- Strengthens the joint between a forklift carriage's side plate and its two cross bars, one on each side.
- Datum: the lower bar's underside and the bars' common rear face.
- Bars: the lower from 0 to 100 mm high, the upper from 230 to 350.
- Side plate: 25 thick, upright and square to the bars; it meets them between 28 and 298.
- A cylinder of 53 diameter runs across, 165 high, and reaches 9 behind the bars' rear face.
- Mast rail: 120 behind that face, moving past.
- Room outside the plate: 90.
- Worst load on one side: the upper bar is pulled forward with 27 kN at 332 high; the lower is pushed back with as much at 40.
- 400 a year.

The pull acts 68 mm above the middle of the upper joint, so it tries to peel the bar off. On the 25 mm plate alone, a joint 68 high would see about 111 MPa, high for a weld loaded at every lift. A 50 mm doubler makes the joint 75 mm wide and brings it to about 37 MPa. Both figures are for the full section; the weld seams at its edge bear more.

It is S355, welded all round to the plate and to both bars. Its front edge follows the plate's, from 28 to 298 mm high. Between the bars it steps back 14 mm, which clears the cylinder by about 5. Its rear edge stops 18 mm short of the rail, with corners of 30 mm radius.

Plasma cuts this thickness quickly, and its edge is good enough for welding. No machining follows.

The model, in FreeCAD:

```python
"""Carriage doubler. x points forward, y up and z through the thickness; the bars' rear face is at x = 300, and the lower bar's underside at y = 150."""

import FreeCAD as App
import Part
from FreeCAD import Vector

RAIL_DEPTH = 120
RAIL_REAR = 60
RAIL_FRONT = RAIL_REAR + RAIL_DEPTH
DOUBLER_T = 50
CARRIAGE_BACK = 300
CARRIAGE_UPPER, CARRIAGE_LOWER = (380, 500), (150, 250)
CARRIAGE_SEAM, CARRIAGE_RELIEF = (178, 448), 14  # plate and doubler meet the bars between these heights, and stand back this far for the cylinder
CARRIAGE_EDGE = [(CARRIAGE_BACK, CARRIAGE_SEAM[0]), (CARRIAGE_BACK, CARRIAGE_LOWER[1]), (CARRIAGE_BACK - CARRIAGE_RELIEF, CARRIAGE_LOWER[1] + CARRIAGE_RELIEF),
                 (CARRIAGE_BACK - CARRIAGE_RELIEF, CARRIAGE_UPPER[0] - CARRIAGE_RELIEF), (CARRIAGE_BACK, CARRIAGE_UPPER[0]), (CARRIAGE_BACK, CARRIAGE_SEAM[1])]

rear, (low, high) = RAIL_FRONT + 18, CARRIAGE_SEAM
corners = [(rear, low), *CARRIAGE_EDGE, (rear, high)]
points = [Vector(x, y, 0) for x, y in corners]
plate = Part.Face(Part.makePolygon(points + points[:1])).extrude(Vector(0, 0, DOUBLER_T))

# round the two upright edges at the rear
rear_edges = [e for e in plate.Edges
              if abs(e.CenterOfMass.x - rear) < 1e-4 and abs(e.BoundBox.ZLength - DOUBLER_T) < 1e-3]
plate = plate.makeFillet(30, rear_edges)

result = plate
Part.show(result)
```
